A 200 W servo motor in a robot's elbow drives a toothed belt. Design what it is mounted on, so that the belt can be tensioned by moving the motor.

Datum is the motor's axis. The motor has a 60 mm square flange, 7 mm thick, a 50 mm pilot 3 mm long, and four 4.5 mm holes on a 70 mm circle at 45°. The housing offers two bosses on one side only, 39 mm from the axis and 18 mm apart, each with an M5 thread and a 13 mm face. They face the motor. The belt runs on the bosses' side of the mounting, its middle 8 mm ahead of the bosses' faces, and pulls away from them at 15° to the line from axis to bosses. Allow 140 N of pull, 3 mm of adjustment and 1.1 kg of motor, whose axis may lie level or stand upright. The space is closed and dry. 500 a year.

With both bosses on one side, the motor hangs from a single flat plate with an ear. I cut it by laser from 4 mm S235 and zinc it; only the threads need a second step.

The body is 60 mm square like the motor's flange. The ear is 34 mm wide and reaches 46 mm from the axis. Two slots in it, 5.5 mm wide, let the M5 screws move 3 mm along the line to the bosses. That is 15° off the belt's line, so nearly all of the travel tightens the belt.

A hole of 50.3 mm takes the pilot, whose 3 mm stay within the plate. Four M4 threads hold the motor, so no nuts stand in the belt's way.

The pull acts 10 mm from the plate's middle, 1,400 N·mm, and with the axis upright the motor's weight adds 11 N × 39 mm, about 420. On the 23 × 4 mm that the slots leave of the ear that is 30 MPa, low for this steel.

CAD program (build123d, mm):

```python
"""J4 motor plate."""

import math
from typing import NamedTuple
from build123d import *

UP, DOWN, NEAR, FAR, FRONT, REAR = (Vector(v) for v in ((0, 0, 1), (0, 0, -1), (0, -1, 0), (0, 1, 0), (1, 0, 0), (-1, 0, 0)))
LEAD = 0.5  # lead-in chamfer of seats and spigots
PITCH = {3: 0.5, 4: 0.7, 5: 0.8, 6: 1, 8: 1.25, 10: 1.5, 12: 1.75, 14: 2}
CLEAR = {3: 3.4, 4: 4.5, 5: 5.5, 6: 6.6, 8: 9, 10: 11, 14: 15.5}
POINT = 0.3  # height of a drill's point, in diameters


def level(z, x=0, y=0):
    return Plane(origin=(x, y, z), x_dir=FRONT, z_dir=UP)


def polar(radius, angle):
    return radius * math.cos(math.radians(angle)), radius * math.sin(math.radians(angle))


def circle_of(diameter, count, start=0):
    return [polar(diameter / 2, start + 360 * k / count) for k in range(count)]


def corners(x, y):
    return [(x, y), (-x, y), (-x, -y), (x, -y)]


def outline(points, radius=0, inset=0):
    """A polygon with round corners; a point's third number is its own radius. inset moves all edges inward."""
    if sum(a[0] * b[1] - a[1] * b[0] for a, b in zip(points, [*points[1:], points[0]])) < 0:
        points = points[::-1]
    flat = [Vector(p[0], p[1]) for p in points]
    arcs = []
    for before, corner, after, given in zip(flat[-1:] + flat, flat, flat[1:] + flat[:1], points):
        a, b = (corner - before).normalized(), (after - corner).normalized()
        corner += UP.cross(a + b) * (inset / (1 + a.dot(b)))
        r = given[2] if len(given) > 2 else radius
        r = r and max(r - inset * math.copysign(1, a.cross(b).Z), min(r, 3))
        half = math.radians(a.get_angle(b)) / 2
        arcs.append((corner - a * r * math.tan(half), corner + (b - a).normalized() * r * (1 / math.cos(half) - 1), corner + b * r * math.tan(half)))
    edges = []
    for arc, following in zip(arcs, arcs[1:] + arcs[:1]):
        if arc[0] != arc[2]:
            edges.append(Edge.make_three_point_arc(*arc))
        edges.append(Edge.make_line(arc[2], following[0]))
    return Face(Wire(edges))


def half_section(*steps):
    """Half the section of a round piece about Z, from (diameter, z) pairs."""
    return Face(Wire.make_polygon([(d / 2, 0, z) for d, z in steps]))


class Holes(NamedTuple):
    """Like holes whose mouths lie on a plane that faces out of the metal.
    kind: drill (through), blind, tap (blind thread), thread (through), ream, bore (flat floor), seat (a fitting bore with a lead-in)."""
    plane: Plane
    spots: list
    d: float
    depth: float
    kind: str = "drill"
    fine: float = 0

    @property
    def pitch(self):
        return self.fine or PITCH[self.d]

    @property
    def core(self):
        """Diameter and depth of the drill that goes first."""
        if self.kind in ("tap", "thread"):
            return round(self.d - self.pitch + 0.01, 1), self.depth + 3 * self.pitch
        return (self.d - (0.2 if self.d <= 13 else 0.5), self.depth + 1.5) if self.kind == "ream" else (self.d, self.depth)

    def places(self, above=0):
        return [self.plane.location * Pos(x, y, above) for x, y in self.spots]

    def threads(self):
        return [{"male": False, "d": self.d, "pitch": self.pitch, "from": p.position, "to": (p * Pos(0, 0, -self.depth)).position} for p in self.places()]


CENTRE = [(0, 0)]


def cut(*groups):
    """Takes holes out of the piece that is being built."""
    tools = []
    for holes in groups:
        d, depth, (core, drilled) = holes.d, holes.depth, holes.core
        mouth = [(d + 2 * LEAD, 0), (d, -LEAD)] if holes.kind == "seat" else [(d, 0)]
        floor = [(core, -depth), (core, -drilled), (0, -drilled - POINT * core)] if holes.kind in ("tap", "ream") else [(0, -depth - POINT * d * (holes.kind == "blind"))]
        tool = Solid.revolve(half_section((0, 0), *mouth, (d, -depth), *floor), 360, Axis.Z)
        tools += [place * tool for place in holes.places()]
    add(tools, mode=Mode.SUBTRACT)


class Key(NamedTuple):
    """A parallel key DIN 6885 A, with the depths of its seat in the shaft and its way in the hub"""
    width: float
    length: float
    seat: float
    way: float


SMALL_KEY = Key(4, 16, 2.5, 1.8)
SLIM_KEY = Key(3, 16, 1.8, 1.4)


class Servo(NamedTuple):
    frame: float
    length: float  # to the encoder cap
    cap: tuple  # diameter, length
    flange: float
    pilot: tuple  # diameter, length
    pcd: float
    screw: int
    shaft: tuple  # diameter, length from the flange face
    shoulder: float  # where the gear or the pulley seats
    key: Key
    rotor: tuple  # diameter, length
    watts: int
    top_speed: int
    torque: float
    brake: float
    grams: int

    @property
    def spots(self):
        return circle_of(self.pcd, 4, 45)

    @property
    def end(self):
        return self.length + self.cap[1]


SMALL = Servo(60, 74, (40, 18), 7, (50, 3), 70, 4, (11, 25), 4, SMALL_KEY, (29, 26), 200, 6000, 0.64, 1.5, 1100)
TINY = Servo(40, 74, (24, 18), 5, (30, 2.5), 46, 3, (8, 25), 4, SLIM_KEY, (19, 30), 100, 6000, 0.32, 0.32, 520)
PLATE_T, SLOT_TRAVEL = 4, 3  # slotted motor plates
J4_PLATE, J4_PLATE_SLOTS = [(-30, -30), (30, -30), (30, -17), (46, -17), (46, 17), (30, 17), (30, 30), (-30, 30)], [(39, 9), (39, -9)]
J5_PLATE, J5_PLATE_SLOTS = corners(40.5, 30), corners(35.5, 17)
J6_PLATE, J6_PLATE_SLOTS = corners(31.5, 20), corners(26.5, 9)


def openings(spots, d, slot=0):
    """Round holes, or slots along y with that much travel."""
    shape = Face(Wire.make_circle(d / 2)) if not slot else outline(corners(d / 2, (d + slot) / 2), d / 2 - 0.05)
    return [Pos(x, y) * shape for x, y in spots]


def plate(face, thickness, holes=(), tapped=()):
    with BuildPart() as piece:
        extrude(face.cut(*holes) if holes else face, amount=thickness, dir=UP)
        if tapped:
            cut(*tapped)
    return piece.part


def disc(diameter):
    return Face(Wire.make_circle(diameter / 2))


def motor_plate_blank(servo, points, slots, screw, turn=0):
    slot = Rot(0, 0, turn) * openings(CENTRE, CLEAR[screw], SLOT_TRAVEL)[0]
    return outline(points, 3).cut(disc(servo.pilot[0] + 0.3), *[Pos(x, y) * slot for x, y in slots])


MOTOR_PLATES = {4: (SMALL, J4_PLATE, J4_PLATE_SLOTS, 5, 90), 5: (SMALL, J5_PLATE, J5_PLATE_SLOTS, 4), 6: (TINY, J6_PLATE, J6_PLATE_SLOTS, 4)}


def motor_plate_tapping(axis):
    servo = MOTOR_PLATES[axis][0]
    return Holes(level(PLATE_T), servo.spots, servo.screw, PLATE_T, "thread")


axis = 4

result = plate(motor_plate_blank(*MOTOR_PLATES[axis]), PLATE_T, tapped=[motor_plate_tapping(axis)])
```
